This hollow spindle carries the chuck of a hand-turned indexer and is also its brake drum. Distances run back from the chuck's seating face.

- Chuck: 381 mm across, recess 310 mm and 26 mm deep, its cover 276 mm across inside that; three M16 bolts on 350 mm. It must shift 0.2 mm each way, pushed by its four M20 screws, which bear on the spindle 16 mm in front of the seating face.
- Bearing: bore 160 mm, from 89 to 124 mm; twelve M10 threads on 184 mm. Touch only its inner ring, up to 210 mm across.
- Index plate: bore 160 mm, from 124 to 145 mm.
- Brake shoes: bore 250 mm, from 47.5 to 72 mm.
- Seals: on 250 mm, back at 25 mm; on 150 mm, back at 148 mm.
- Fixed front ring: face at 28.5 mm, with a dam 320 mm across rising to 26 mm.
- Housing: wall with a 244 mm bore from 72 to 89 mm; ends at 165 mm.
- Pass a 120 mm bar; read whole degrees.
- 400 N m braking torque; coolant.
- 150 a year.

Flange, drum and bearing seat have to run true to each other, so I make them one piece. A sand casting in ductile iron, poured flange up, saves turning away a 381 mm billet, and it takes the M16 threads directly.

The seat is ground to 159.985 mm for both bearing and index plate, against a 210 mm shoulder that touches the inner ring alone. A 136 mm bore passes the bar and leaves 12 mm of wall under the seat and 7 mm at the tail.

The boss is 309.6 mm across, which gives the chuck its 0.2 mm on each side. Its 280 mm bore clears the chuck's cover. Twelve holes run from the front through the flange to the bearing's threads, with the screw heads sunk 16 mm.

Under the flange, a recess 3 mm deep takes the seal and clears the dam by 1 mm. The rim has 360 engraved lines, 3.3 mm apart, and six holes for a turning bar. With lines alone, 20 degrees would look like 30 and the scale could not be read. So the ten-degree lines have the figures 0 to 350, 5 mm high and 1 mm in front of the lines, with their tops toward the chuck. 0 is on the program's +X, and the figures rise clockwise as seen from the chuck.

CAD program (FreeCAD, mm):

```python
"""Spindle: z = 0 is the back of the flange's rim; z points to the chuck, whose seating face is at z = 28.

DRUM_L, COVER_Z and BEARING_Z are the housing's, measured from its back end at z = -137.
"""

import FreeCAD as App
import Part
from FreeCAD import Vector

CLOSE_FIT = 0.015
M10_SINK = 16
M10_SINK_D = 17.5
DRUM_L = 125
COVER_Z = 9
BEARING_BORE = 160
BEARING_Z = 76
INNER_CIRCLE = 184
BEARING_HOLES = 12
ABUTMENT_D = 210  # the shoulder touches the bearing's inner ring only
V_RING_W = 8
RING_T = 12
DAM_D = 320
DAM_H = 2
DAM_GAP = 1
CHUCK_D, BORE_D, FLANGE_T = 381, 136, 28
BOSS_D, BOSS_BORE, BOSS_H = 309.6, 280, 25  # leaves 0.2 a side for centring
BRAKE_D, BRAKE_L, TAIL_D, TAIL_L = 250, 43, 150, 136
FLANGE_Z = DRUM_L + RING_T
ABUTMENT_Z, FRONT_SEAL_Z, REAR_SEAL_Z = BEARING_Z - FLANGE_Z, DAM_H + DAM_GAP, COVER_Z + V_RING_W - FLANGE_Z
BAR_HOLE_D, BAR_HOLE_DEPTH, BAR_HOLE_Z = 10, 20, 16
TICK_D, TICK_DEPTH, TICK_L = 1.5, 0.15, 7  # round-bottomed lines
TICKS = [(a, TICK_L if a % 10 == 0 else 5.5 if a % 5 == 0 else 4) for a in range(360)]  # angle, length
FIGURE_W, FIGURE_H, FIGURE_LINE = 3, 5, 0.6  # a digit's width and height, and the width of its strokes
FIGURE_Z, FIGURE_STEP = TICK_L + 1, 1.2  # foot of the figures, and degrees from one digit to the next
# The strokes of the digits 0 to 9, from point to point: 0 and 1 are left and right at the foot, 2 and 3 halfway up, 4 and 5 at the top
DIGITS = ("01 15 45 04", "15", "45 35 23 02 01", "45 23 01 15", "24 23 15",
          "45 24 23 13 01", "45 04 23 13 01", "45 15", "01 45 04 15 23", "45 24 23 15 01")
BOLT_CIRCLE, BOLT_ANGLE = 350, -30
CENTRING_ANGLE = -15
X, Y, Z = Vector(1, 0, 0), Vector(0, 1, 0), Vector(0, 0, 1)


def polar(r, angle, z=0):
    """A place at that radius and angle, with its own x pointing away from the axis."""
    turn = App.Rotation(Z, angle)
    return App.Placement(turn.multVec(Vector(r, 0, z)), turn)


def ring_of(circle, count, start=0, z=0):
    """Places on a bolt circle."""
    return [polar(circle / 2, start + 360 / count * k, z) for k in range(count)]


def radial(r, angle, z):
    """A place whose own z points away from the axis."""
    return polar(r, angle, z) * App.Placement(Vector(), App.Rotation(Y, 90))


def turned(*section):
    """A solid of revolution from its half section, (r, z)."""
    points = [Vector(r, 0, z) for r, z in section]
    face = Part.Face(Part.makePolygon(points + points[:1]))
    return face.revolve(Vector(), Z, 360)


def bores(d, depth, places):
    """Cylinders that go down from their places."""
    cylinder = Part.makeCylinder(d / 2, depth, Vector(0, 0, -depth))
    return [cylinder.transformed(place.toMatrix()) for place in places]


SPINDLE_SCREWS = ring_of(INNER_CIRCLE, BEARING_HOLES, z=FLANGE_T)
BAR_HOLES = [radial(CHUCK_D / 2 + 1, CENTRING_ANGLE + 60 * k, BAR_HOLE_Z) for k in range(6)]  # from 1 outside the rim


def tick(d, angle, z):
    """The top of a line that is engraved on a rim of that diameter."""
    return polar((d + TICK_D) / 2 - TICK_DEPTH, angle, z)


def digit(number):
    """A digit to engrave, as deep as the lines; its own x points out of the rim."""
    across, up = FIGURE_W - FIGURE_LINE, (FIGURE_H - FIGURE_LINE) / 2
    strokes = []
    for start, end in DIGITS[number].split():
        (row, column), (end_row, end_column) = divmod(int(start), 2), divmod(int(end), 2)
        corner = Vector(-TICK_DEPTH, column * across - FIGURE_W / 2, row * up)
        strokes.append(Part.makeBox(2 * TICK_DEPTH, (end_column - column) * across + FIGURE_LINE,
                                    (end_row - row) * up + FIGURE_LINE, corner))
    shape = strokes[0]
    for stroke in strokes[1:]:
        shape = shape.fuse(stroke)
    return shape.removeSplitter()


def figures(degree):
    """The digits at a ten-degree line; the scale rises clockwise as seen from the chuck."""
    text = str(degree)
    first = -degree - FIGURE_STEP * (len(text) - 1) / 2
    return [digit(int(figure)).transformed(polar(CHUCK_D / 2, first + FIGURE_STEP * k, FIGURE_Z).toMatrix())
            for k, figure in enumerate(text)]


def spindle_section():
    bore_r, rim, boss, drum = BORE_D / 2, CHUCK_D / 2, BOSS_D / 2, BRAKE_D / 2
    tail, seat, recess = TAIL_D / 2, (BEARING_BORE - CLOSE_FIT) / 2, DAM_D / 2 + DAM_GAP
    return [(bore_r, -TAIL_L), (tail - 1, -TAIL_L), (tail, 1 - TAIL_L), (tail, REAR_SEAL_Z), (seat - 1, REAR_SEAL_Z), (seat, REAR_SEAL_Z + 1),
            (seat, ABUTMENT_Z), (ABUTMENT_D / 2, ABUTMENT_Z), (ABUTMENT_D / 2, -BRAKE_L), (drum - 1, -BRAKE_L), (drum, 1 - BRAKE_L),
            (drum, FRONT_SEAL_Z), (recess, FRONT_SEAL_Z), (recess, 0), (rim, 0), (rim, FLANGE_T - 0.5), (rim - 0.5, FLANGE_T), (boss, FLANGE_T),
            (boss, FLANGE_T + BOSS_H - 1), (boss - 1, FLANGE_T + BOSS_H), (BOSS_BORE / 2, FLANGE_T + BOSS_H),
            (BOSS_BORE / 2, FLANGE_T), (bore_r, FLANGE_T)]


part = turned(*spindle_section())
part = part.cut(bores(16, FLANGE_T, ring_of(BOLT_CIRCLE, 3, BOLT_ANGLE, FLANGE_T)))
part = part.cut(bores(BAR_HOLE_D, BAR_HOLE_DEPTH + 1, BAR_HOLES))
part = part.cut(bores(11, FLANGE_T - ABUTMENT_Z, SPINDLE_SCREWS))
part = part.cut(bores(M10_SINK_D, M10_SINK, SPINDLE_SCREWS))
part = part.cut(bores(TICK_D, TICK_L + 1, [tick(CHUCK_D, angle, length) for angle, length in TICKS]))
part = part.cut([shape for degree in range(0, 360, 10) for shape in figures(degree)])

result = part.removeSplitter()
Part.show(result)
```
